- (x, y) from centre and cage stop, z from the plug's underside, mm.
- Job: cover of a network plug's housing, indoors.
- Cage: takes a body 13.55 wide, top z 8.55; behind the stop 14 wide, z 10.65, back to y -9.5.
- Lower shell: seam z 6.2, walls 11.7 apart; nose bridge from y 43.5, underside z 7.55; M1.6 screws rise at (±5.2, -3.9) to z 9.45.
- Card, held down: 10.8 wide, top z 3.25, supported at y 15.5-18.5 and 30.5-36.5.
- Host's connector: takes the nose's opening, from y 37.1 on.
- Slider's ears, held down: top z 1.4, x to ±5.4, y -2.06 to 1.94.
- Latch springs: 1.4 bore, at (±3.9, 4.6), ending at z 7.55.
- Cable, axis z 6.2: 6.0 seat; 7.2x0.6 flange at y -2.1, pulled back with 90 N; anchor 9.0x6.4x1.5 from y -8.5.
- Clip 0.16 thick, y 0.25-10.4. Label 9.4x29x0.1 at y 26.8.
- 200,000 a year.

The cover closes the plug and also holds down what lies inside it, so its inner side carries most of the detail. Die-cast zinc, copper and nickel plated, gives all of it in one shot. Ahead of the stop, the roof is 0.75 to 1.0 mm thick.

A hook 4 mm wide reaches 1.0 mm under the nose bridge. It is cast flush with the bridge's underside, and the plating makes it wedge. A 0.4 mm chamfer leads it in as the cover swings shut. At the rear, blind cored holes of 1.5 mm let the screws form 3.2 mm of thread, two diameters.

Posts stop 0.1 mm above the card and legs 0.15 mm above the slider's ears. Pointed pips find the springs' bores during closing. Lips reach 1.0 mm below the seam and lap it. The half-round cable seat has a groove for the anchor, and its front face shares the flange's pull. Clip and label lie in recesses deeper than they are thick.

The part in FreeCAD (millimetres):

```python
"""Top shell."""

import math

import FreeCAD as App
import Part
from FreeCAD import Vector

body_w = 13.55
body_h = 8.55
mouth_y = 37.1
block_l, block_w = 9.5, 13.8
block_top = 10.6
split_z = 6.2  # the seam between the shells, and the cable's axis
bridge_y = 43.5
seam = 0.25
edge_r = 0.3
label_y = 26.8
label_l = 29.2
label_w = 9.6
label_r = 0.3
label_depth = 0.2
draft_out, draft_block, draft_in = 0.5, 1.0, 1.5
play = 0.1
slack = 0.15
room_w, room_y, floor_z, ceiling_z, wall = 11.7, -2.2, 0.9, 7.55, 1.0
rib_w = 1.7
hook_l, hook_w, hook_lead, lip_y, lip_t, lip_h = 1.0, 4.0, 0.4, 11.0, 0.8, 1.0
keeper_x, leg_x, leg_ys = 5.1, 4.85, (-1.6, 1.7)
seat_d = 6.0
screw_x = 5.2
screw_y = -3.9
pilot_d = 1.5
pilot_top = 10.0
card_z = 2.25
card_t = 1.0
card_w = 10.8
ledges, track_gap = [(15.5, 18.5), (30.5, 36.5)], 0.35
card_top = card_z + card_t
ferrule_flange_d = 7.2
anchor_w = 9.0
anchor_h = 6.4
anchor_t = 1.5
anchor_y = -block_l + wall
collar_r = 0.64
seat_depth = 0.25
side_seat_depth = 0.2
collar_l = 10.4
seat_w = body_w - 2 * side_seat_depth
slider_t = 0.5
latch_y = 4.6
spring_x = 3.9
pip_d = 1.1
pip_h = 0.7
pip_angle = 30
slider_top = floor_z + slider_t
roof_z = slider_top + slack


def block(width, y0, y1, z0, z1, draft=0.0, r=0.0, x=0.0):
    """A rectangle at height z0, extruded to z1 and narrowed by the draft; with x, one on each side."""
    up = 1 if z1 > z0 else -1
    height = abs(z1 - z0)
    inset = height * math.tan(math.radians(draft))
    half_w, half_l = width / 2, (y1 - y0) / 2
    prisms = []
    for centre_x in ((-x, x) if x else (0,)):
        # A wedge narrows along its own Y, which is turned to point up or down
        prism = Part.makeWedge(
            -half_w, 0, -half_l, -half_l + inset, -half_w + inset,
            half_w, height, half_l, half_l - inset, half_w - inset,
        )
        prism.Placement = App.Placement(
            Vector(centre_x, (y0 + y1) / 2, z0), App.Rotation(Vector(1, 0, 0), 90 * up)
        )
        if r:
            upright = [e for e in prism.Edges if abs(e.tangentAt(e.FirstParameter).z) > 0.5]
            prism = prism.makeFillet(r, upright)
        prisms.append(prism)
    return Part.makeCompound(prisms) if x else prisms[0]


def cones(x, y, d, z0, z1, draft):
    """A round of diameter d at height z0 on each side, narrowed by the draft up or down to z1."""
    height = abs(z1 - z0)
    top_r = d / 2 - height * math.tan(math.radians(draft))
    direction = Vector(0, 0, 1 if z1 > z0 else -1)
    return Part.makeCompound(
        [Part.makeCone(d / 2, top_r, height, Vector(cx, y, z0), direction) for cx in (-x, x)]
    )


def edges_at(body, z):
    """The edges along the plug at height z."""
    return [
        e for e in body.Edges
        if abs(e.CenterOfMass.z - z) < 0.01 and abs(e.tangentAt(e.FirstParameter).y) > 0.9999
    ]


def shell_half(end_y, body_z, block_z, room_z, room_end_y):
    """What both shells share, from the seam outward: collar seat, body, rear block and room."""
    seat_z = body_z - seat_depth if body_z > split_z else body_z + seat_depth
    half = block(seat_w, -1, collar_l + 1, split_z, seat_z, draft_out)
    half = half.makeFillet(collar_r, edges_at(half, seat_z))
    half = half.fuse(block(body_w, collar_l + play, end_y, split_z, body_z, draft_out))
    half = half.makeFillet(edge_r, edges_at(half, body_z))
    half = half.fuse(block(block_w, -block_l, 0, split_z, block_z, draft_block))
    half = half.makeFillet(edge_r, edges_at(half, block_z))
    half = half.cut(block(room_w, room_y, room_end_y, split_z, room_z, draft_in))
    return half.makeFillet(edge_r, edges_at(half, room_z))


end_y, hook_y = bridge_y - seam, bridge_y + hook_l
shell = shell_half(end_y, body_h, block_top, ceiling_z, end_y - wall)
shell = shell.cut(
    block(label_w, label_y - label_l / 2, label_y + label_l / 2, body_h, body_h - label_depth, r=label_r)
)

# A hook under the bridge's springy middle: flush as cast, it wedges once plated as the shell is swung shut
hook_chamfer = Part.Face(
    Part.makePolygon([
        Vector(-body_w, hook_y - hook_lead, ceiling_z),
        Vector(-body_w, hook_y, ceiling_z),
        Vector(-body_w, hook_y, ceiling_z - hook_lead),
        Vector(-body_w, hook_y - hook_lead, ceiling_z),
    ])
).extrude(Vector(2 * body_w, 0, 0))
shell = shell.fuse(
    block(hook_w, end_y - wall / 2, hook_y, split_z, ceiling_z, draft_out, edge_r)
).cut(hook_chamfer)

# The cable's seat, room for the ferrule's flange, and cored holes in which the screws form their threads
cable_seat = Part.makeCylinder(
    seat_d / 2,
    room_y + play + block_l + 1,
    Vector(0, -block_l - 1, split_z),
    Vector(0, 1, 0),
)
shell = (
    shell.cut(cable_seat)
    .cut(block(anchor_w, anchor_y, anchor_y + anchor_t, split_z, split_z + anchor_h / 2, draft_in))
    .cut(
        block(
            ferrule_flange_d + 2 * edge_r, room_y, -wall,
            split_z, split_z + ferrule_flange_d / 2 + play, draft_in,
        )
    )
    .cut(cones(screw_x, screw_y, pilot_d, split_z, pilot_top, draft_block))
)

# Lips that lap the seam, posts that keep the card on its ledges, and a wall that closes the nose
shell = shell.fuse(
    block(
        lip_t, lip_y, mouth_y - wall / 2, ceiling_z, split_z - lip_h, draft_in,
        x=(room_w - lip_t) / 2 - play,
    )
).fuse(block(lip_t, lip_y, mouth_y - wall / 2, ceiling_z, split_z, draft_in, x=room_w / 2))
for y0, y1 in ledges:
    shell = shell.fuse(block(wall, y0, y1, ceiling_z, card_top + play, draft_in, x=keeper_x))
shell = shell.fuse(block(card_w, mouth_y - wall, mouth_y, ceiling_z, card_top + track_gap, draft_in))

# Legs that keep the slider's ears down, and pointed pips that find the springs
shell = shell.fuse(block(rib_w, *leg_ys, ceiling_z, roof_z, draft_in, x=leg_x)).fuse(
    cones(spring_x, latch_y, pip_d, ceiling_z, ceiling_z - pip_h, pip_angle)
)

result = shell.removeSplitter()
Part.show(result)
```
